Each rear wheel of our tug turns on a stub axle that sticks out sideways. The stub needs a bracket on the frame that can be taken off and put back without losing the wheel's alignment.

Datum: the frame pad's top and the point on the axle line 60 mm inboard of the wheel's middle. The stub lies 30 mm above the pad. It has a 27 mm shank, 49 mm long, and a 33 mm collar that must seat 25 mm outboard of the datum; a screwed 33 mm washer pulls it in from the inboard end. The pad has M10 threads at y ±33 and 6 mm dowels, standing 10 mm proud, at (-15, -40) and (15, 40), x being outboard. A wheel box's wall starts 28 mm outboard, and a tray lies 60 mm above the pad.

Worst load: 1070 N on the wheel with 400 N sideways at the floor, 75 mm below the axle. Make 600 a year.

Bright square bar of 50 mm already has the right width and height, so I saw 96 mm lengths of S235 and only make holes. The width of 50 mm is 1 mm more than the shank, so the washer clamps the stub against the stand and not against its own end.

The 27 mm bore leaves 6.5 mm of metal above it. The M10 heads sink into counterbores 11 mm deep, which keeps them below the top and clear of the tray. The wheel lifts the stand about its inner edge with 1070 x 85 + 400 x 45 = 109 N m, or 2.2 kN on each screw, far below an M10's clamping force.

One dowel hole is 6 mm and places the stand. The other is 6.2 mm and only stops it turning, so it takes 0.1 mm of scatter in the pad's holes. Holes of 5.8 mm run on to the top, to drive the dowels out.

The part in build123d (millimetres):

```python
"""Axle stand."""

from build123d import *

SIDE = 5
SILL = 25  # lower edge of the side members
SOLE = SILL + SIDE  # underside of floor and skirt
FLOOR = SOLE + SIDE
WHEEL_D = 150
AXLE_Z = WHEEL_D / 2
DOWEL_DEPTH = 12
DOWEL_EASED = 6.2  # of two dowels, one places a piece and the other, in this wider hole, only keeps it from turning
PAD_T = 10
PAD_TOP = FLOOR + PAD_T
STAND_X, STAND_L, STAND_H, STAND_PITCH, STAND_SUNK = (95, 145), 96, 50, 66, 11
STAND_DOWELS, DRIFT_D = [(s * 15, s * 40) for s in (-1, 1)], 5.8  # they set a wheel's toe, and are driven out from above
STUB_D = 27
CLEAR = {3: 3.4, 4: 4.5, 5: 5.5, 6: 6.6, 8: 9, 10: 11}
CAP_D = {3: 5.5, 4: 7, 5: 8.5, 6: 10, 8: 13, 10: 16, 12: 18}  # ISO 4762
ON, UNDER = (Align.CENTER, Align.CENTER, Align.MIN), (Align.CENTER, Align.CENTER, Align.MAX)
CUT = Mode.SUBTRACT


def level(z):
    return Plane.XY.offset(z)


def along(x):
    """The plane at x, with y and z on it. It faces right."""
    return Plane.YZ.offset(x)


def seats(plane, spots, flip=False):
    """Places on a plane, their z pointing out of it (or, with flip, into it)."""
    return [plane.location * Pos(*spot) * Rot(180 * flip, 0, 0) for spot in spots]


def holes(places, d, depth):
    with Locations(*places):
        Cylinder(d / 2, depth, align=UNDER, mode=CUT)


def lead_ins(places, d, size):
    with Locations(*places):
        Cone(d / 2, d / 2 + size, size, align=UNDER, mode=CUT)


def counterbores(places, m, depth, sunk):
    holes(places, CLEAR[m], depth)
    holes(places, CAP_D[m] + 1, sunk)


width, top = STAND_X[1] - STAND_X[0], level(STAND_H)
with BuildPart() as part:
    Box(width, STAND_L, STAND_H, align=ON)
    bore = seats(along(width / 2), [(0, AXLE_Z - PAD_TOP)])
    holes(bore, STUB_D, width)
    lead_ins(bore, STUB_D, 0.5)
    counterbores(seats(top, [(0, s * STAND_PITCH / 2) for s in (-1, 1)]), 10, STAND_H, STAND_SUNK)
    holes(seats(level(0), STAND_DOWELS[:1], True), DOWEL_EASED, DOWEL_DEPTH)
    holes(seats(level(0), STAND_DOWELS[1:], True), 6, DOWEL_DEPTH)
    holes(seats(top, STAND_DOWELS), DRIFT_D, STAND_H)

result = part.part
```
